Design the back half of a water bath's case, 3,000 a year, which joins the front half at the mid-plane over 24 mm wide inner strips and carries the power board, drip shield, earth studs and rating plate on its back wall. Seen from behind, from the mid-plane's centre at the lower edge, a C14 inlet (cut-out 27.5 x 31 mm, screws 36 apart) sits in the back, 110.5 right and 35.5 up; a drain valve (20 mm boss, M4 screws 18 above and below) in the left side, 73 back and 27 up; bottom-panel M4 screws at ±110, 148 back, and ±164, 100 back. The tank, on its own legs, is lowered in with an electrode reaching 170 right at the mid-plane, and its 352 x 320 rim lies 208.2 up on 5 mm wide foam squeezed to 2.7; expect drips, ethanol wipes and a 50 N plug push.

The tank has its own legs, so this half carries no water and is wetted only by drips and wiping. Powder-coated DC01 is enough, and stainless would be dearer. Laser cutting and folding make the open U, 350 mm wide and 205.5 high, without a press tool. The sheet is 1.0 mm because press-in M4 nuts have 0.9 mm shanks.

The lower flange is 20 mm wide. A nut head of 7.9 mm, centred 11 mm from the outside, then has 5 mm to the bend and 5 mm to the edge. The top flange is 7 mm: 2 for the bend and 5 for the foam. Its edge lies 168 mm from the centre and the electrode reaches 170, so on the right it stops 32 mm short of the mid-plane and the tank can come straight down; the left side has the same gap. The corners are relieved so that each flange folds freely.

The inlet's opening is 0.2 mm oversize for powder, and the valve's 20.5 mm hole leaves 0.25 mm round the boss.

CAD program (build123d, mm):

```python
"""Case rear."""

import math
from build123d import *

T, S = 1, 0.8  # painted steel and stainless sheet
BEND = 2 * T  # outer radius of a flange
CASE_W, CASE_D, CASE_R = 350, 318, 6
TOP = 220
FOOT_H, FOOT_Y = 10, 100
BASE = FOOT_H + T
RIM_GAP = 2.7
CASE_H = TOP - S - RIM_GAP - BASE
SEAM, MITRE = 0.4, 1.5
TOP_FLANGE, LOW_FLANGE, PASSAGE = 7, 20, 32  # the top flange leaves a passage for the tank's fittings and for warm air
SCREW_INSET = 11
CASE_NUTS = [(s * x, y) for s in (-1, 1) for x, y in ((110, CASE_D / 2 - SCREW_INSET), (CASE_W / 2 - SCREW_INSET, FOOT_Y))]  # beside the feet
CLINCH_HOLE = 5.4
M3_HOLE = 3.4
M4_HOLE = 4.5
COAT = 0.2
DRAIN_AT = (-45, -62)
DRAIN_Z = 38
VALVE_STEP = 11
VALVE_SCREWS = 36
VALVE_BOSS_D = 20
INLET_AT = (110.5, 46.5)
INLET_CUT = (27.5, 31)
INLET_SCREWS = 36
UP = (Align.CENTER, Align.CENTER, Align.MIN)
REAR = Plane((0, -CASE_D / 2, 0), x_dir=(1, 0, 0), z_dir=(0, -1, 0))
OUTLET = Plane((-CASE_W / 2 + T, DRAIN_AT[1] - VALVE_STEP, DRAIN_Z), x_dir=(1, 0, 0), z_dir=(0, 0, 1))
SIDE = Plane((-CASE_W / 2 + T, 0, 0), x_dir=(0, -1, 0), z_dir=(-1, 0, 0))  # inner face of the drain's side
VALVE_HOLES = [(OUTLET.origin.Y, DRAIN_Z, VALVE_BOSS_D + 0.5), *[(OUTLET.origin.Y, DRAIN_Z + s * VALVE_SCREWS / 2, M4_HOLE) for s in (-1, 1)]]


def side_wall(y, z):
    """A place on the inner face of the drain's side of the case, with z pointing out."""
    return SIDE.location * Pos(-y, z)


def bent(points, t):
    """Section of a sheet along its middle line, bent at an inner radius of one thickness."""
    with BuildSketch() as section:
        with BuildLine():
            FilletPolyline(*points, radius=1.5 * t)
        trace(line_width=t)
    return section.sketch


def case_half():
    """A U that opens toward -y, with flanges turned in at both edges."""
    x, y = CASE_W / 2, CASE_D / 2
    with BuildPart() as half:
        with BuildSketch(Plane.XY.offset(BEND)):
            RectangleRounded(CASE_W, CASE_D, CASE_R)
            RectangleRounded(CASE_W - 2 * T, CASE_D - 2 * T, CASE_R - T, mode=Mode.SUBTRACT)
        extrude(amount=CASE_H - 2 * BEND)
        split(bisect_by=Plane.XZ.offset(-SEAM / 2), keep=Keep.BOTTOM)
        for z, rise, width, start in ((T / 2, BEND, LOW_FLANGE, SEAM / 2), (CASE_H - T / 2, -BEND, TOP_FLANGE, PASSAGE)):
            with BuildSketch(Plane.YZ):
                add(bent([(y - T / 2, z + rise), (y - T / 2, z), (y - width, z)], T))
            extrude(amount=x - CASE_R, both=True)
            with BuildSketch(Plane.XZ.offset(-start)):
                for s in (-1, 1):
                    add(bent([(s * (x - T / 2), z + rise), (s * (x - T / 2), z), (s * (x - width), z)], T))
            extrude(amount=-(y - CASE_R - start))
        with Locations(*[Location((s * (x - LOW_FLANGE / 2 - 4), y - LOW_FLANGE / 2 - 4, CASE_H / 2), s * 45) for s in (-1, 1)]):
            Box(LOW_FLANGE * math.sqrt(2), MITRE, CASE_H, mode=Mode.SUBTRACT)
        with Locations(*CASE_NUTS):
            Cylinder(CLINCH_HOLE / 2, T, align=UP, mode=Mode.SUBTRACT)
    return half.part


def rear_cutouts():
    with BuildSketch() as cuts:
        with Locations(INLET_AT):
            RectangleRounded(*[side + COAT for side in INLET_CUT], 2)
            with GridLocations(INLET_SCREWS, 0, 2, 1):
                Circle(M3_HOLE / 2)
    return cuts.sketch


def side_hole(y, z, d):
    return Pos(0, 0, -BASE) * side_wall(y, z) * Cylinder(d / 2, T, align=UP, mode=Mode.PRIVATE)


with BuildPart() as rear:
    add(case_half(), rotation=(0, 0, 180))
    with BuildSketch(Pos(0, 0, -BASE) * REAR.location):
        add(rear_cutouts())
    extrude(amount=-T, mode=Mode.SUBTRACT)
    add([side_hole(*hole) for hole in VALVE_HOLES], mode=Mode.SUBTRACT)

result = rear.part
```
